The lower half of a benchtop grain tester's cabinet carries the 9 kg machine and guides a grain drawer that slides in from the front. Heights are from the bench, other positions from the centre of the machine's hopper, which lies 185 mm behind the cabinet's front and 135 mm ahead of its back. An inner frame stands on four points 138 mm up, 122 mm to each side, 50 mm ahead and 35 mm behind, each with an M4 nut. The drawer is 193 mm wide at its floor, 196 at its rim 135 mm up, and must stop with its rear 84 mm behind centre under a 100 N shove. Its rear lower edge slopes up 10 mm over 30, and it must not go in back to front. A limit switch, 18 mm up and 40 mm left of centre, senses the shut drawer; its two screw holes are 9.5 mm apart and lie 14.4 mm behind the drawer. The upper housing meets this one 183 mm up, on an outline of 350 x 320 mm. Four straps inside the side walls, 125 mm ahead and 85 mm behind, join the two; each takes one M3 screw through this housing, 174.5 mm up. A rocker switch for a 19.2 x 13 mm cut-out and two 12 mm sockets with flats face the rear, 70 mm up, in a 2 mm panel. Feet are 3 mm high. Indoors, dusty; 2,000 a year.

A curved tub with this many seats suits one injection moulding in ABS. Walls are 3 mm and widen towards the seam, so the core lifts out; side cores form the openings in front and rear. The four towers are 28 mm across at the top and hollow from below, which keeps their walls at 3 mm and lets the M4 screws come up from underneath.

The drawer runs on two ribs 1.2 mm high, between guide ribs 9 mm high. Two rear ribs, 2 mm thick, 25 mm long and 16 mm high, stop it: 50 N x 16 mm on each gives 800/208 = 4 MPa. Low keys 4.5 mm high pass under the drawer's sloped rear edge but halt a drawer that is put in backwards. The rear wall is sunk by 1 mm round the sockets to give their 2 mm panel. A lip 3 mm high locates the upper housing. Side holes for the joining screws are drilled after moulding, which saves side cores there.

The model, in CadQuery:

```python
"""Lower housing."""

import math
import cadquery as cq

FOOT_H = 3
SEAM_Z = 183
FLAT_Z = 286
TOP_Z = 441
HALF_W, BAND_W, FRONT = 175, 99, -185
BACK = 135
WALL = 3
DRAFT, SIDE_DRAFT, TUB_DRAFT, TILT = 1, 0.6, 1.2, 8
SIDE_BOW = 5
WING_BOW = 2
BAND_STEP = 4
CORNER_R = 17
BASE_R = 4
BAND_R = 3.5
LIP_IN = 1.7
LIP_H = 3
STRAP_Z = SEAM_Z + LIP_H / 2
STRAP_PITCH = 20
STRAP_Y = (-125, 85)
TOWER_D, TOWERS = 28, [(x, y) for x in (-122, 122) for y in (-50, 35)]
RUNNER_X, RUNNER_H, RIB_T, RIB_H = 85, 1.2, 2, 9
PORT_Z, SWITCH_X, POWER_X, DATA_X, PORT_T = 70, -35, 0, 30, 2  # rear sockets
ROCKER_CUT, SOCKET_D, SOCKET_FLATS, SOCKET_PLAY = (19.2, 13), 12, 11, 0.2  # standard rocker switch and M12 sockets
DRAWER_TOP = 135
DRAWER_PLAY = 0.8
DRAWER_BACK = 84
LEAD_L = 30
STOP_X, STOP_H, KEY_H, KEY_L = 70, 16, 4.5, 16  # rear stops, and keys that halt a drawer put in back to front
SENSE_X, POST_D, POST_H = -40, 5, 12  # posts of the drawer's switch
M3_HOLE = 3.4
M4_HOLE = 4.5
BASE_Z = DRAWER_TOP + 3
LIMIT_PRESSED = 14.4
LIMIT_HOLES = (-4.75, 4.75)


def slope(angle):
    return math.tan(math.radians(angle))


def front(z):
    """The front of the band, the cabinet's proud middle: drafted below the seam; above it, on the upper housing, an arc that runs into a flat."""
    if z < SEAM_Z:
        return FRONT + (SEAM_Z - z) * slope(SIDE_DRAFT)
    start, end = math.radians(SIDE_DRAFT), math.radians(TILT)
    radius = (FLAT_Z - SEAM_Z) / (math.sin(end) - math.sin(start))
    turn = math.asin(math.sin(start) + (min(z, FLAT_Z) - SEAM_Z) / radius)
    return FRONT + radius * (math.cos(start) - math.cos(turn)) + max(z - FLAT_Z, 0) * slope(TILT)


def back(z):
    return BACK - abs(z - SEAM_Z) * slope(DRAFT)


def band(z):
    return BAND_W - abs(z - SEAM_Z) * slope(SIDE_DRAFT)


def side(z):
    rise = z - SEAM_Z
    return HALF_W + rise * slope(TUB_DRAFT) if rise < 0 else HALF_W - rise * slope(SIDE_DRAFT) - SIDE_BOW * (rise / (TOP_Z - SEAM_Z)) ** 4


def drawer_back(z):
    return DRAWER_BACK + (z - FOOT_H - WALL - STOP_H) * slope(DRAFT)


TIE_Z = STRAP_Z - STRAP_PITCH / 2
LOW_TIES = [cq.Plane(origin=(s * side(TIE_Z), y, TIE_Z), xDir=(0, 1, 0), normal=(s, 0, -slope(TUB_DRAFT)))
            for s in (-1, 1) for y in STRAP_Y]


def wing_plan(z, inset):
    w, y0, y1 = side(z) - inset, front(z) + BAND_STEP + inset, back(z) - BAND_STEP - inset
    outline = (
        cq.Workplane()
        .moveTo(-w, y0 + WING_BOW)
        .threePointArc((0, y0 - WING_BOW / 2), (w, y0 + WING_BOW))
        .lineTo(w, y1)
        .lineTo(-w, y1)
        .close()
    )
    return cq.Sketch().face(outline.val()).vertices().fillet(CORNER_R - inset)


def band_plan(z, inset):
    return (
        cq.Sketch()
        .rect(2 * (band(z) - inset), back(z) - front(z) - 2 * inset)
        .vertices()
        .fillet(BAND_R - inset)
        .moved(cq.Location((0, (front(z) + back(z)) / 2, 0)))
    )


def seam(z, inset, foot, height):
    """The cabinet's outline at z as a low prism, for the lip that locates the upper housing."""
    plane = cq.Workplane(origin=(0, 0, foot))
    wings = plane.placeSketch(wing_plan(z, inset)).extrude(height)
    middle = cq.Workplane(origin=(0, 0, foot)).placeSketch(band_plan(z, inset)).extrude(height)
    return wings.union(middle)


def lower_form(inset):
    wings, middle = [
        cq.Workplane()
        .placeSketch(*[plan(z, inset).moved(cq.Location((0, 0, z))) for z in (FOOT_H + inset, SEAM_Z / 2, SEAM_Z)])
        .loft()
        for plan in (wing_plan, band_plan)
    ]
    form = wings.faces("<Z").edges().fillet(BASE_R - inset).union(middle)
    hollows = (  # hollow towers for the frame
        cq.Workplane(origin=(0, 0, inset - WALL))
        .pushPoints(TOWERS)
        .circle(TOWER_D / 2 - WALL + inset + BASE_Z * slope(2))
        .extrude(BASE_Z, taper=2)
    )
    return form.cut(hollows)


def socket_neck(play=0):
    """Two flats keep a socket from turning."""
    return cq.Sketch().circle((SOCKET_D + play) / 2).rect(2 * SOCKET_D, SOCKET_FLATS + play, mode="i")


def lower_blank():
    floor, sill = FOOT_H + WALL, DRAWER_TOP + DRAWER_PLAY
    tub = (
        lower_form(0)
        .union(seam(SEAM_Z, LIP_IN, SEAM_Z, LIP_H))
        .cut(lower_form(WALL))
        .cut(seam(SEAM_Z, WALL, SEAM_Z, LIP_H))
    )
    opening = (  # drawer opening
        cq.Workplane("XZ", origin=(0, front(floor) + 10, 0))
        .polyline([(band(z) + 0.3, z) for z in (floor, sill)] + [(-band(z) - 0.3, z) for z in (sill, floor)])
        .close()
        .extrude(20)
    )
    tub = tub.cut(opening)

    guide, start = band(floor) + 0.3 + RIB_T / 2, front(floor) + 15
    for x, y0, y1, width, height, taper in (
            (RUNNER_X, start, DRAWER_BACK - LEAD_L, WALL, RUNNER_H, 5),  # runners
            (guide, start, DRAWER_BACK, RIB_T, RIB_H, DRAFT),  # guides
            (RUNNER_X, DRAWER_BACK - KEY_L, DRAWER_BACK, RIB_T, KEY_H, DRAFT),  # keys
            (STOP_X, drawer_back(floor), DRAWER_BACK + 25, RIB_T, STOP_H, DRAFT)):  # rear stops
        ribs = (
            cq.Workplane(origin=(0, 0, floor))
            .pushPoints([(s * x, (y0 + y1) / 2) for s in (-1, 1)])
            .rect(width, y1 - y0)
            .extrude(height, taper=taper)
        )
        tub = tub.union(ribs)

    # posts for the drawer's switch
    post_y = drawer_back(floor + POST_H + 1.4) + LIMIT_PRESSED
    post = cq.Solid.makeCone(POST_D / 2 + 0.25, POST_D / 2, POST_H)
    bore = cq.Solid.makeCone(0.78, 0.9, POST_H - 1)
    for x in LIMIT_HOLES:
        tub = tub.union(cq.Workplane(obj=post.moved(cq.Location((SENSE_X + x, post_y, floor)))))
        tub = tub.cut(cq.Workplane(obj=bore.moved(cq.Location((SENSE_X + x, post_y, floor + 1)))))

    tub = tub.cut(
        cq.Workplane(origin=(0, 0, BASE_Z)).pushPoints(TOWERS).circle(M4_HOLE / 2).extrude(-2 * WALL)
    )

    # sunk field for the switch and sockets
    rear = cq.Plane(origin=(0, back(PORT_Z), PORT_Z), xDir=(1, 0, 0), normal=(0, 1, -slope(DRAFT)))
    field = cq.Sketch().rect(110, 34).vertices().fillet(5)
    tub = tub.cut(
        cq.Workplane(rear).workplane(offset=PORT_T - WALL).placeSketch(field).extrude(2, taper=-30)
    )

    rocker = (
        cq.Workplane("XZ", origin=(0, back(PORT_Z), 0))
        .center(SWITCH_X, PORT_Z)
        .rect(*ROCKER_CUT)
        .extrude(2 * WALL, both=True)
    )
    tub = tub.cut(rocker)
    for x in (POWER_X, DATA_X):
        socket = (
            cq.Workplane("XZ", origin=(x, back(PORT_Z), PORT_Z))
            .placeSketch(socket_neck(SOCKET_PLAY))
            .extrude(2 * WALL, both=True)
        )
        tub = tub.cut(socket)
    return tub


shell = lower_blank()

for place in LOW_TIES:
    shell = shell.cut(cq.Workplane(place).circle(M3_HOLE / 2).extrude(2 * WALL, both=True))

result = shell
```
